This pipe takes flushing water from a tee above the rear of an underwater robot's hull to a hose at the front right.

Datum: ground level on the robot's centreline, at the rear; X forward, Y left, Z up.

- Tee: compression socket for 20 mm pipe; the pipe starts at (32, -16, 543) and runs toward -Y.
- Front hose fitting: the same type; the pipe ends at (522, -254, 433), facing forward.
- Clamp for 20 mm pipe at (280, -254, 433), along X.
- Hull lid with screws: up to Z 480, out to Y -173.
- Lamp bracket, X 420 to 504: its gussets reach Y -236, and its deck's underside is at Z 459.
- Flow 30 L/min at 6 bar. Knocks from banks and slings.
- Both ends need a straight run for the fitting's nut.
- Needed: 60 a year.

The two ends lie at different heights and at right angles, so the shortest tidy route has three straight runs: out along Y, down, then forward. That takes two bends. Both have a 40 mm centreline radius, so one bending tool does the job, and 30 mm of straight pipe remains between them.

S235 tube of 20 × 2.5 fits the sockets and gives their cutting rings a firm wall. Pressure hardly matters: 0.6 × 15 / (2 × 2.5) = 1.8 MPa. In the 15 mm bore, 30 L/min flows at 2.8 m/s.

The upper run passes 53 mm above the lid's screws. The long run passes 8 mm outside the lamp bracket's gussets and 16 mm under its deck. It is painted against rust.

The part in CadQuery (millimetres):

```python
"""Water pipe right."""

import cadquery as cq

PIPE_D, PIPE_WALL, PIPE_BEND, PIPE_Y, PIPE_Z, PIPE_FRONT = 20, 2.5, 40, 254, 433, 522
HOOP_X = 32
HOOP_Z = 543
HOOP_GAP = 16

start = cq.Vector(HOOP_X, -HOOP_GAP, HOOP_Z)
bend_1_start = cq.Vector(HOOP_X, -PIPE_Y + PIPE_BEND, HOOP_Z)
bend_1_end = cq.Vector(HOOP_X, -PIPE_Y, HOOP_Z - PIPE_BEND)
bend_2_start = cq.Vector(HOOP_X, -PIPE_Y, PIPE_Z + PIPE_BEND)
bend_2_end = cq.Vector(HOOP_X + PIPE_BEND, -PIPE_Y, PIPE_Z)
end = cq.Vector(PIPE_FRONT, -PIPE_Y, PIPE_Z)

path = cq.Wire.assembleEdges(
    [
        cq.Edge.makeLine(start, bend_1_start),
        cq.Edge.makeTangentArc(bend_1_start, cq.Vector(0, -1, 0), bend_1_end),
        cq.Edge.makeLine(bend_1_end, bend_2_start),
        cq.Edge.makeTangentArc(bend_2_start, cq.Vector(0, 0, -1), bend_2_end),
        cq.Edge.makeLine(bend_2_end, end),
    ]
)

result = (
    cq.Workplane("XZ", origin=(HOOP_X, -HOOP_GAP, HOOP_Z))
    .circle(PIPE_D / 2)
    .circle(PIPE_D / 2 - PIPE_WALL)
    .sweep(path)
)
```
